The top of a welded oil tank needs a frame to which its lid is screwed. Use the tank's centre as datum.

The walls below are 3 mm steel, 240 x 286 mm outside, and are welded to your frame. The lid is 8 mm thick on a 2 mm gasket; both will copy your outline and screw pattern. M6 screws, 16 mm long, are in stock. A filter of 76 mm diameter hangs through the lid at (55, 57) mm, with x along the 240 mm side, and must pass the opening. So must a hand with a cloth, which takes about 180 x 220 mm.

Oil splashes against the joint while a breaker shakes the machine, and it must not weep. One per machine, 150 machines a year.

A weep-free joint wants a flat, broad land and closely spaced screws. The frame is one ring of 6 mm S355 plate, laser-cut without joints and tapped.

Outside it measures 248 x 294 mm, so it overhangs the walls by 4 mm and gives the weld a ledge. The opening is 194 x 240 mm. A hand passes, and so does the filter, whose edge at x = 93 mm clears the opening's edge by 4 mm. That leaves a 27 mm land for the gasket.

Twelve M6 screws stand at most 86 mm apart, with one near each corner. Lid and gasket take 10 mm of each 16 mm screw, and the last 6 mm fills the plate's thread. The screws lie inside the walls' line, so their threads open into the tank and need a sealing patch.

CAD program (CadQuery, mm):

```python
"""Tank rim."""

import cadquery as cq

TANK_L = 240
TANK_W = 286
TANK_END = 6
TANK_LIP = 4
TANK_RIM = 23
TANK_SCREWS = [(i * x, j * y) for x, y in ((106, 129), (35, 129), (106, 43)) for i in (1, -1) for j in (1, -1)]


def tank_plan(grow=TANK_LIP):
    return cq.Sketch().rect(TANK_L + 2 * grow, TANK_W + 2 * grow).vertices().fillet(8).reset()


result = (
    cq.Workplane("XY")
    .placeSketch(tank_plan())
    .extrude(TANK_END)
    .cut(cq.Workplane("XY").placeSketch(tank_plan(-TANK_RIM)).extrude(TANK_END))
    .faces(">Z")
    .workplane(origin=(0, 0, TANK_END))
    .pushPoints(TANK_SCREWS)
    .hole(6)
)
```
